Two of these carry the jaws of a tall centring vise: 800 a year. Take x outward from the inner face and z from the base's underside.

- Rail: 99.97 x 11.98 mm, top at z = 45, neck 87 mm, base foot up to z = 19. At full opening x = 100 is the rail's end.
- Nut on the spindle axis, z = 140: nose 31.8 mm from x = 13 to 22, body 39.9 mm to x = 47, then a 40 mm DIN 472 circlip. A 10 x 22 mm pin from above at x = 34 stops it turning.
- Top jaw: seat at z = 181, M12 screws at x = 32, 25 mm each side of centre, tenon 15.98 x 104 x 4.5 mm.
- When shut, it clears a pedestal 44 mm wide, reaching x = 33 up to z = 63, then narrowing at 18 degrees, and a 40 mm housing reaching x = 11.3. Where y is below -7, the pedestal is notched back to x = 8.6 or less above z = 63, which leaves room for a nipple's head.

Work pushes outward with 35 kN at z = 212.5. A tilted milling head needs access from behind. Nut and ways need grease from M6 nipples.

The push at the jaw, 72.5 mm above the nut, tips the tower. A foot 100 mm long, with reactions about 67 mm apart, turns that into 38 kN on rail and hooks. Such pressure among chips wants a hard skin on a tough core: 16MnCr5, milled from a block, case-hardened with its threads plugged, then ground.

The back slopes at 18 degrees with 15 mm facets, to let the milling head in. In front, an arch 48 mm wide and 13 mm deep clears the housing, and a recess parallel to the pedestal's side keeps 1.5 mm off it lengthwise.

The nut's 40 mm bore opens to the back and ends on a floor at x = 22, which takes the pull. The jaw seat is hollowed 18 mm wide, so the jaw bears on toe and heel. A ground slot takes its tenon.

One nipple feeds a ring gallery round the nut. One in each side pocket feeds the way and hook below.

The part in CadQuery (millimetres):

```python
"""Tower."""

from math import cos, radians, tan
import cadquery as cq

WIDTH, AXIS_Z, SLOPE = 125, 140, 18  # jaw width, spindle height, lean of towers and pedestal
LEAN = tan(radians(SLOPE))
PITCH = {3: 0.5, 6: 1, 8: 1.25, 12: 1.75, 16: 1.5}
TAP_DRILL = {3: 2.5, 6: 5, 8: 6.8, 12: 10.2, 16: 14.5}
DRILL_PAST, MOUTH = 4, 0.5  # pitches drilled beyond a thread; chamfer at a hole's mouth
RUN_OUT = 0.5  # a ground slot widens so much a side at its closed ends
BASE_H = 45
RAIL_W = 100
RAIL_T = 12
TOWER_L, TOWER_BOTTOM, TOWER_TOP, TOWER_TOP_L = 100, 21, 181, 60
FACET, TOWER_EDGE, THROAT_W = 15, 1.5, 88
CHANNEL_W, CHANNEL_H = 58, 4
RELIEF_H, RELIEF_DEPTH = 1.4, 0.4  # run-out for the grinding wheel
ARCH_W, ARCH_DEPTH, ARCH_EDGE, RECESS_ROOM, RECESS_R = 48, 13, 2, 1.5, 3
BORE_D, BORE_EDGE = 40, 1.5
BORE_FLOOR, NOSE_D = 22, 32
KEYHOLE_X, KEYHOLE_Z, KEYHOLE_D, KEYHOLE_SLOT, KEYHOLE_DEPTH = 15, 70, 18, 9, 17
JAW_X, JAW_SCREW_Y, JAW_TAP = 32, 25, 20
HOLLOW_W, HOLLOW_DEPTH = 18, 1.2  # the jaw bears on toe and heel only, so its toe stays down at full force
JAW_TENON_W = 16
JAW_SLOT_L, JAW_SLOT_DEPTH = 115, 4.8
NUT_PIN_X = 34
NUT_PIN_HOLE_D = 10.1
CLIP_GROOVE_D = 42.5
CLIP_GROOVE_W = 1.85
NIPPLE_THREAD = 6
NIPPLE_TAP = 5.5
NIPPLE_X, NIPPLE_Y, NIPPLE_Z, NIPPLE_SPOT_D = 16, -17.5, 125, 12
GALLERY_D = 45
GALLERY_W = 4
FEED_Y, FEED_D, WAY_GROOVE_L, WAY_GROOVE_W, WAY_GROOVE_DEPTH = 36.5, 6, 80, 7, 0.8
CROSS_GROOVE_W, CROSS_GROOVE_DEPTH, CROSS_GROOVE_R = 3, 1.5, 4
JAW_SCREW = 12
NUT_L = 34
PED_L = 66
PED_FOOT_H = 18
RECESS_Z = BASE_H + PED_FOOT_H + (PED_L / 2 + RECESS_ROOM - ARCH_DEPTH) / LEAN
RECESS_SIDE = cq.Plane((ARCH_DEPTH, 0, RECESS_Z), xDir=(-1, 0, -LEAN), normal=(LEAN, 0, -1))
TOWER_BACK = cq.Plane((TOWER_TOP_L + (TOWER_TOP - AXIS_Z) * LEAN, 0, AXIS_Z), xDir=(0, 1, 0), normal=(1, 0, LEAN))
BORE_GROOVES = [(BORE_FLOOR, GALLERY_D, GALLERY_W), (ARCH_DEPTH + NUT_L, CLIP_GROOVE_D, CLIP_GROOVE_W)]


def facing(point, normal):
    return cq.Workplane(cq.Plane(point, normal=normal))


def tapped(body, seat, size, depth):
    """Blind tapped hole in the body, down from the seat."""
    body = body.copyWorkplane(seat).cskHole(size, size + 2 * MOUTH, 90, depth)
    return body.copyWorkplane(seat).hole(TAP_DRILL[size], depth + DRILL_PAST * PITCH[size])


def both_sides(half):
    return half + [(-u, v) for u, v in reversed(half)]


def bore_mouth(grow):
    """Half-axes of the nut bore where it cuts the tower's back."""
    return BORE_D / 2 + grow, BORE_D / 2 / cos(radians(SLOPE)) + grow


def nipple_seats():
    keyholes = [facing((KEYHOLE_X, side * (WIDTH / 2 - KEYHOLE_DEPTH), KEYHOLE_Z), (0, side, 0)) for side in (-1, 1)]
    return [facing((NIPPLE_X, NIPPLE_Y, NIPPLE_Z), (-1, 0, 0)), *keyholes]


def cross_grooves():
    """Grooves that lead grease round the rail's edges to the hook."""
    inset = CROSS_GROOVE_R - CROSS_GROOVE_DEPTH
    wall = RAIL_W / 2 - inset
    top, bottom = BASE_H - inset, BASE_H - RAIL_T + inset
    width = 2 * CROSS_GROOVE_R
    return (
        cq.Workplane("YZ", origin=(KEYHOLE_X, 0, 0))
        .pushPoints([(side * (FEED_Y + wall) / 2, top) for side in (-1, 1)])
        .slot2D(wall - FEED_Y + width, width)
        .extrude(CROSS_GROOVE_W / 2, both=True)
        .pushPoints([(side * wall, (top + bottom) / 2) for side in (-1, 1)])
        .slot2D(top - bottom + width, width, 90)
        .extrude(CROSS_GROOVE_W / 2, both=True)
    )


heel = TOWER_TOP_L + (TOWER_TOP - TOWER_BOTTOM) * LEAN
tower = (
    cq.Workplane("XZ")
    .polyline([(0, TOWER_BOTTOM), (heel, TOWER_BOTTOM), (TOWER_TOP_L, TOWER_TOP), (0, TOWER_TOP)])
    .close()
    .extrude(WIDTH / 2, both=True)
    .edges(cq.selectors.ParallelDirSelector(cq.Vector(-LEAN, 0, 1)))
    .chamfer(FACET)
    .edges("|Z")
    .chamfer(TOWER_EDGE)
)
tower = tower.cut(cq.Workplane("YZ", origin=(TOWER_L, 0, 0)).rect(2 * WIDTH, 3 * TOWER_TOP).extrude(TOWER_L))

# Arch for the centre bearing, and the sloped recess for the pedestal
tower = tower.cut(cq.Workplane("YZ").slot2D(2 * AXIS_Z + ARCH_W, ARCH_W, 90).extrude(ARCH_DEPTH))
tower = tower.edges(
    cq.selectors.BoxSelector((-0.1, -CHANNEL_W / 2, TOWER_BOTTOM), (0.1, CHANNEL_W / 2, TOWER_TOP - 1))
).chamfer(ARCH_EDGE)
recess = (
    cq.Workplane(RECESS_SIDE)
    .center(TOWER_L / 2, 0)
    .rect(TOWER_L, ARCH_W)
    .extrude(RECESS_Z)
    .edges(cq.selectors.ParallelDirSelector(RECESS_SIDE.zDir))
    .fillet(RECESS_R)
)
tower = tower.cut(recess)

# Guide and chip channel
guide = (
    cq.Workplane("YZ")
    .polyline(both_sides([(THROAT_W / 2, TOWER_BOTTOM), (THROAT_W / 2, BASE_H - RAIL_T), (RAIL_W / 2, BASE_H - RAIL_T),
                          (RAIL_W / 2, BASE_H), (CHANNEL_W / 2, BASE_H),
                          (CHANNEL_W / 2 - CHANNEL_H, BASE_H + CHANNEL_H)]))
    .close()
    .extrude(TOWER_L)
)
reliefs = (
    cq.Workplane("YZ")
    .pushPoints([(0, BASE_H - RAIL_T + RELIEF_H / 2), (0, BASE_H - RELIEF_H / 2)])
    .rect(RAIL_W + 2 * RELIEF_DEPTH, RELIEF_H)
    .extrude(TOWER_L)
)
tower = tower.cut(guide.union(reliefs))

# Nut seat
tower = tower.copyWorkplane(facing((TOWER_L, 0, AXIS_Z), (1, 0, 0))).cboreHole(NOSE_D, BORE_D, TOWER_L - BORE_FLOOR)
mouth = (
    cq.Workplane(TOWER_BACK)
    .workplane(offset=BORE_EDGE)
    .ellipse(*bore_mouth(2 * BORE_EDGE))
    .workplane(offset=-3 * BORE_EDGE)
    .ellipse(*bore_mouth(-BORE_EDGE))
    .loft()
)
tower = tower.cut(mouth)
for x, d, width in BORE_GROOVES:
    tower = tower.cut(cq.Workplane("YZ", origin=(x, 0, AXIS_Z)).circle(d / 2).extrude(width))

# Keyhole pockets
for side in (-1, 1):
    slot = (
        cq.Workplane("XY")
        .box(KEYHOLE_X, KEYHOLE_DEPTH, KEYHOLE_SLOT, centered=(False, True, True))
        .translate((0, side * (WIDTH - KEYHOLE_DEPTH) / 2, KEYHOLE_Z))
    )
    tower = (
        tower.cut(slot)
        .copyWorkplane(facing((KEYHOLE_X, side * WIDTH / 2, KEYHOLE_Z), (0, side, 0)))
        .cskHole(KEYHOLE_D, KEYHOLE_D + 2 * MOUTH, 90, KEYHOLE_DEPTH)
    )

# Jaw seat
jaw_seat = cq.Workplane("XY", origin=(JAW_X, 0, TOWER_TOP))
tower = tower.cut(jaw_seat.rect(HOLLOW_W, WIDTH).extrude(-HOLLOW_DEPTH))
jaw_slot = (
    cq.Workplane("XY", origin=(JAW_X, 0, TOWER_TOP))
    .rect(JAW_TENON_W, JAW_SLOT_L - JAW_TENON_W)
    .extrude(-JAW_SLOT_DEPTH)
    .pushPoints([(0, side * (JAW_SLOT_L - JAW_TENON_W) / 2) for side in (-1, 1)])
    .circle(JAW_TENON_W / 2 + RUN_OUT)
    .extrude(-JAW_SLOT_DEPTH)
)
tower = tower.cut(jaw_slot)
for side in (-1, 1):
    seat = facing((JAW_X, side * JAW_SCREW_Y, TOWER_TOP - JAW_SLOT_DEPTH), (0, 0, 1))
    tower = tapped(tower, seat, JAW_SCREW, JAW_TAP)
tower = tower.copyWorkplane(facing((NUT_PIN_X, 0, TOWER_TOP), (0, 0, 1))).hole(NUT_PIN_HOLE_D, TOWER_TOP - AXIS_Z)

# Grease passages
tower = tower.copyWorkplane(facing((ARCH_DEPTH, NIPPLE_Y, NIPPLE_Z), (-1, 0, 0))).hole(
    NIPPLE_SPOT_D, NIPPLE_X - ARCH_DEPTH
)
for seat in nipple_seats():
    tower = tapped(tower, seat, NIPPLE_THREAD, NIPPLE_TAP)
feeds = (
    cq.Workplane("XY", origin=(0, 0, BASE_H))
    .pushPoints([(KEYHOLE_X, -FEED_Y), (KEYHOLE_X, FEED_Y)])
    .circle(FEED_D / 2)
    .extrude(KEYHOLE_Z - BASE_H)
)
way_grooves = (
    cq.Workplane("XY", origin=(0, 0, BASE_H))
    .pushPoints([(TOWER_L / 2, -FEED_Y), (TOWER_L / 2, FEED_Y)])
    .slot2D(WAY_GROOVE_L, WAY_GROOVE_W)
    .extrude(WAY_GROOVE_DEPTH)
)
tower = tower.cut(feeds).cut(way_grooves).cut(cross_grooves())

result = tower
```
